The stator core of a servo motor is 120 mm long and built from this sheet; at 5,000 motors that is 1.2 million sheets a year, 0.5 mm thick. Dimensions are from the motor's axis.

The core sits in an aluminium housing bored 160, which reaches 100 °C, and must not turn at 67 N m. The rotor is 98.7 across, with eight poles. Twelve coils, one to a tooth, have 36 turns of 1.5 mm wire each, 1.6 over its enamel. They are wound in place by a 3 mm needle that enters from the bore, so a 3.5 mm lane stays free in each slot. End caps locate by 3 mm pegs on a 149 circle, one behind each tooth. The stack has to be joined without anything standing out of its rim. The rotor's own sheet, 92 across its ribs, should come from the same strip.

A progressive die in M400-50A is the only sensible way to 1.2 million sheets. The bore is 100, which leaves 0.65 mm of air and a 4 mm ring round the rotor's 92 mm sheet, so that one drops out of the middle first.

The outside is 160.25, 0.25 over the housing's bore; 0.1 of that grip is left at 100 °C. The twelve teeth are 13.5 wide. The yoke between two teeth carries up to 0.58 of a tooth's greatest flux, so it needs 7.8 mm to run no denser than the teeth; it has about 7 at the slot's corners. There it runs about a tenth denser; a deeper yoke would take room from the coils. Slots run from 52 to 72 mm from the axis, with parallel-sided teeth between them. A 4 mm mouth lets the needle through with half a millimetre each side.

Square windows of 3.1 mm take the pegs. Each leaves 5.3 mm of iron on either side for half the tooth's flux, where 6.75 would match the tooth: there the sheet runs about a quarter denser than the tooth and saturates first, though only over some 3 mm. Six notches, 2 deep, sit behind every second tooth, where the yoke can spare the metal; the weld seams lie in them below the rim.

CAD program (build123d, mm):

```python
"""Stator lamination. The first tooth lies on x. Six notches behind the teeth take the weld seams of the stack, and the keys of the shrinking fixture."""

from math import cos, hypot, radians, tan
from build123d import *

STATOR_FIT = 0.25  # shrunk in at 140 C; 0.1 of it is left when the housing runs at 100 C
SLOTS = 12
STATOR_D, STATOR_BORE = 160, 100
SHEET = 0.5  # with its insulating coat
TOOTH_W, SLOT_MOUTH = 13.5, 4
SLOT_TOP, SLOT_BOTTOM, SLOT_R = 52, 72, 0.8
PEG_PCD = 149
PEG_D = 3
WELD_NOTCH_W, WELD_NOTCH_DEPTH = 7, 2
SLOT_ANGLE = 360 / SLOTS


def lean(depth, angle):
    """How far a line at that angle moves aside over that depth."""
    return depth * tan(radians(angle))


def mirrored(points):
    return [*points, *[(p[0], -p[1], *p[2:]) for p in points[::-1]]]


def outline(points, plane=Plane.XZ):
    """A closed sketch through the points; a third number rounds that corner."""
    with BuildSketch(plane) as sketch:
        with BuildLine():
            Polyline(*[p[:2] for p in points], close=True)
        make_face()
        for radius in {p[2] for p in points if len(p) == 3}:
            corners = [p[:2] for p in points if p[2:] == (radius,)]
            fillet([v for v in sketch.vertices() if any(hypot(v.X - x, v.Y - y) < 0.001 for x, y in corners)], radius)
    return sketch.sketch


def slot_half_width(r, inset=0):
    """Half the slot's width at that distance along its middle line, with its flanks moved in."""
    return lean(r, SLOT_ANGLE / 2) - (TOOTH_W / 2 + inset) / cos(radians(SLOT_ANGLE / 2))


SLOT = mirrored([(STATOR_BORE / 2 - 2, SLOT_MOUTH / 2), (SLOT_TOP, SLOT_MOUTH / 2), (SLOT_TOP, slot_half_width(SLOT_TOP)), (SLOT_BOTTOM, slot_half_width(SLOT_BOTTOM), SLOT_R)])
STATOR_OD = STATOR_D + STATOR_FIT
WELD_NOTCH = mirrored([(STATOR_D / 2 + out, WELD_NOTCH_W / 2 + out) for out in (WELD_NOTCH_DEPTH, -WELD_NOTCH_DEPTH)])
WELD_NOTCHES = SLOTS // 2
PEG_WINDOW = PEG_D + 0.1

with BuildPart() as lamination:
    with BuildSketch() as blank:
        Circle(STATOR_OD / 2)
        Circle(STATOR_BORE / 2, mode=Mode.SUBTRACT)
        with PolarLocations(0, SLOTS, SLOT_ANGLE / 2):
            add(outline(SLOT, Plane.XY), mode=Mode.SUBTRACT)
        with PolarLocations(PEG_PCD / 2, SLOTS):
            Rectangle(PEG_WINDOW, PEG_WINDOW, mode=Mode.SUBTRACT)
        with PolarLocations(0, WELD_NOTCHES):
            add(outline(WELD_NOTCH, Plane.XY), mode=Mode.SUBTRACT)
    extrude(blank.sketch, SHEET)

result = lamination.part
```
